This is the wheel body that carries a tracked robot on its rubber belt. Each robot has 14, so 420 a year.

It goes on an aluminium hub, 48.08 mm across its knurl and 120 mm long, which holds a bearing in each end. Between the bearings the hub's wall is 5 mm thick. The belt is 100 mm wide and runs centred on the hub. The wheel rolls on a smooth 50 mm land in the middle of the belt's inner face, and must stop the belt walking off sideways. From the land to the belt's plain outer face is 19 mm; cleats stand another 13 mm below that. The axle is 78 mm above the ground, and the next axle is 200 mm away.

A hard bump puts 5.2 kN on one wheel. It turns at up to about 170 rpm, in grit, mud and water, with no lubrication.

Grit and water with no grease point to a plastic running on rubber. I choose PA6, which is tough and doesn't rust. The wall over the hub is 22 mm thick, which would mould with voids, so the wheel is turned from bar.

With the axle 78 mm up and 32 mm of belt and cleat beneath, the tread has to be 92 mm in diameter. Flanges 8 mm thick at both ends keep the belt on. They stand 104 mm apart and give the 100 mm belt 2 mm each side. At 130 mm across they end level with the belt's outer face, so only the cleats touch the ground.

The bore bears on 116 mm of the hub. A bump then presses it with 5,200 / (48 × 116) = 0.9 MPa. But the knurl alone loses its hold in the wet. Nylon with 3% of water in it grows by about 0.7%, which opens the bore by 48 × 0.007 = 0.34 mm, and the hub is only 0.08 mm larger than the dry bore. The wheel could then turn on the hub and creep off it sideways. So it has three 6.6 mm radial holes at mid-length, 120° apart, for M6 x 16 set screws that are locked into tapped holes in the hub's wall; the nylon can swell along them and still stays in place. The wet bore is 0.34 - 0.08 = 0.26 mm wider than the hub, which lets the wheel shift 0.13 mm off centre. The holes leave 0.3 mm round each screw, so a bump still lands on the bore and not on the screws. With 5 mm of its length in the hub's wall, a screw stands 11 mm into the nylon and ends 11 mm below the tread, clear of the belt. I ask the hub's designer for the three M6 holes, drilled and tapped through the wheel's own once it is pressed on, before the bearings go in. Each end face has a shallow 2 mm recess.

The part in OpenSCAD (millimetres):

```openscad
// Road wheel.

$fn = 192;

WHEEL_L = 120;
WHEEL_D = 92;
FLANGE_D = 130;
FLANGE_T = 8;
WHEEL_HUB_D = 48;
WHEEL_DISH = [112, 2];  // diameter, depth
SCREW_HOLE_D = 6.6;  // clears an M6 set screw
EDGE = 1;  // chamfer on the proud corners

// The half section of the wheel, x = radius, y = height.
module half_section() {
    flange = FLANGE_D / 2;
    body = WHEEL_D / 2;
    hub = WHEEL_HUB_D / 2;
    dish = WHEEL_DISH[0] / 2;
    deep = WHEEL_DISH[1];

    polygon([
        // lower flange
        [flange - EDGE, 0],
        [flange, EDGE],
        [flange, FLANGE_T - EDGE],
        [flange - EDGE, FLANGE_T],
        // body
        [body, FLANGE_T],
        [body, WHEEL_L - FLANGE_T],
        // upper flange
        [flange - EDGE, WHEEL_L - FLANGE_T],
        [flange, WHEEL_L - FLANGE_T + EDGE],
        [flange, WHEEL_L - EDGE],
        [flange - EDGE, WHEEL_L],
        // upper dish
        [dish, WHEEL_L],
        [dish, WHEEL_L - deep],
        // hub bore
        [hub + EDGE, WHEEL_L - deep],
        [hub, WHEEL_L - deep - EDGE],
        [hub, deep + EDGE],
        [hub + EDGE, deep],
        // lower dish
        [dish, deep],
        [dish, 0]
    ]);
}

module wheel() {
    difference() {
        rotate_extrude() half_section();

        // radial holes for the set screws that hold the wheel on its hub when the nylon swells
        for (turn = [0, 120, 240])
            rotate([0, 0, turn])
                translate([WHEEL_D / 2, 0, WHEEL_L / 2])
                    rotate([0, 90, 0])
                        cylinder(d = SCREW_HOLE_D, h = WHEEL_D - WHEEL_HUB_D + 4, center = true);
    }
}

wheel();
```
